A stepper's damping cylinder is held at its foot by a two-axis joint. Design the bracket between the cylinder and the joint's swivel block. Datum: the cylinder's flat steel end, 38 mm in diameter, to which the bracket is welded.

- A 6 mm rivet crosses the cylinder's axis 24 mm from the datum.
- The swivel block is 15 mm thick along the rivet and 19.4 mm wide across it. It reaches 9.7 mm past the rivet towards the cylinder.
- The block turns up to about 15 degrees on a sleeve 15.5 mm long, which the bracket must clamp when the rivet is set.
- The cylinder pushes with 1.6 kN; the return pull is light.
- 40,000 are needed a year, for use indoors.

A U of 3 mm mild steel strip does the whole job: the web is welded to the cylinder and the legs take the rivet. At 40,000 a year it is stamped and bent in a progressive die.

The legs are 16 mm apart, so the 15.5 mm sleeve slips in and they close on it by 0.5 mm as the rivet is set. The sleeve is then clamped, and the block turns on it rather than on the rivet.

The rivet holes are 6.2 mm. The push of 1.6 kN on two legs gives 1600 / (2 x 3 x 6.2) = 43 MPa of bearing pressure.

The block's corners sweep a radius of 13.7 mm, and the floor of the U is 21 mm from the rivet, so the block turns freely. The web is 22 mm square, which leaves a ledge for the weld all round on the 38 mm end. The legs are 22 mm wide with round ends.

CAD program (FreeCAD, mm):

```python
"""Fork."""

import FreeCAD as App
import Part
from FreeCAD import Vector

SHEET, SHEET_R = 3, 3  # brackets: thickness and inside radius
FORK = (16, 24, 6.2)
TAB_W = 22


def tab(gap, reach, hole):
    sides = Part.makePolygon([
        Vector(-TAB_W / 2, -gap, reach),
        Vector(-TAB_W / 2, -gap, 0),
        Vector(TAB_W / 2, -gap, 0),
        Vector(TAB_W / 2, -gap, reach),
    ])
    arc = Part.Arc(
        Vector(TAB_W / 2, -gap, reach),
        Vector(0, -gap, reach + TAB_W / 2),
        Vector(-TAB_W / 2, -gap, reach),
    ).toShape()
    plate = Part.Face(Part.Wire(sides.Edges + [arc])).extrude(Vector(0, 2 * gap, 0))
    pin = Part.makeCylinder(hole / 2, 2 * gap, Vector(0, -gap, reach), Vector(0, 1, 0))
    return plate.cut(pin)


def block(width, height, z, radius):
    box = Part.makeBox(2 * TAB_W, width, height, Vector(-TAB_W, -width / 2, z))
    edges = [
        e for e in box.Edges
        if e.BoundBox.XLength > TAB_W and e.CenterOfMass.z < z + height / 2
    ]
    return box.makeFillet(radius, edges)


side = tab(*FORK)
gap, reach, _ = FORK
t = SHEET
r = SHEET_R

top, half = reach + TAB_W / 2 + 1, gap / 2
inside = block(gap, top, t, r)
bracket = block(2 * (half + t), top, 0, r + t).cut(inside).common(side)

result = bracket
Part.show(result)
```
